A pair of ball bearings, 40 mm outside, must be held down in the bore of an aluminium block by their outer rings only. From the upper bearing's face, the block ends 1 mm higher, in a square of 43.8 mm with four M3 threads on a 33 mm square. A 28 mm locknut turns in the middle and rises 5 mm. The room above ends at 5.5 mm and is 44 mm wide. Gear teeth push the shaft lengthwise with up to 135 N, and the bearings' widths vary a little. The inside is greased and closed. We need 800 a year.

The cover has to press on the rings, never on the block, so a nose of 39.8 mm reaches into the bore and the flange stays 0.6 mm clear of the block. The screws then clamp at any bearing width.

Height is short. The flange is 3 mm thick and its top lies 4.6 mm above the bearing, 0.9 mm below the end of the room. Cap screw heads wouldn't fit there, so the four M3 screws are countersunk flush.

The 35 mm bore leaves the outer rings a seat of about 2 mm and clears the turning locknut by 3.5 mm a side. The flange is 43 mm square, a little inside the block's outline.

The flange stands clear of the block, so the screws' own pull bends it, far more than the 135 N does. At the planned 0.6 N m each M3 pulls with about 0.6 / (0.2 × 0.003) = 1000 N. It sits 16.5 mm from the cover's centre line and the rings push back at 13.7 mm at most, so the narrow middle of each side bends under at least 1000 × 2.8 = 2800 N mm. Flange and nose have a section modulus of about 10 mm³ there, which makes 280 MPa, over the 240 MPa at which 6061-T6 may yield. The screws must therefore be set at 0.3 N m, with thread locker. That halves the least stress to 140 MPa. The bent flange bears on the rings' outer edge; even if that edge pushed back evenly all round, on average 12.3 mm from the centre line, the stress would be 500 × 4.2 / 10 = 210 MPa, still under 240 MPa. The four still clamp with 2000 N against the 135 N.

At that torque 6061-T6 is enough. It is milled from flat bar, with nose, bore and holes in one set-up, and left bare in its greased room.

The part in CadQuery (millimetres):

```python
"""Bearing cover. Its nose clamps both outer rings against a shoulder in the block's bore.
The upper bearing's face is at z = 4, and +Z points up, out of the block."""

import cadquery as cq

EDGE = 0.3  # broken edges
Z_SPIGOT = 5
BALL_W = 12
BALL_OUTER_SHOULDER = 35
Z_REAR = -20
Z_FRONT = Z_REAR + BALL_W
Z_FRONT_END = Z_FRONT + BALL_W
COVER_W, COVER_R, COVER_T, COVER_NOSE_D = 43, 6, 3, 39.8
COVER_GAP = 0.6  # under its flange, so that the screws bear on the outer rings at any width
Z_COVER = Z_SPIGOT + COVER_GAP
Z_COVER_END = Z_COVER + COVER_T
COVER_SCREW_PITCH = 33
COVER_CLEAR, COVER_SINK = 3.4, 6.72  # for ISO 10642 M3

nose = (
    cq.Workplane("XY", origin=(0, 0, Z_FRONT_END))
    .circle(COVER_NOSE_D / 2)
    .extrude(Z_COVER - Z_FRONT_END)
    .faces("<Z")
    .edges()
    .chamfer(EDGE)
)

cover = (
    cq.Workplane("XY", origin=(0, 0, Z_COVER))
    .rect(COVER_W, COVER_W)
    .extrude(COVER_T)
    .edges("|Z")
    .fillet(COVER_R)
    .faces(">Z")
    .edges()
    .chamfer(EDGE)
    .union(nose)
    .faces(">Z")
    .workplane(origin=(0, 0, Z_COVER_END))
    .cskHole(BALL_OUTER_SHOULDER, BALL_OUTER_SHOULDER + 2 * EDGE, 90)
    .faces(">Z")
    .workplane(origin=(0, 0, Z_COVER_END))
    .rarray(COVER_SCREW_PITCH, COVER_SCREW_PITCH, 2, 2)
    .cskHole(COVER_CLEAR, COVER_SINK, 90)
)

result = cover
```
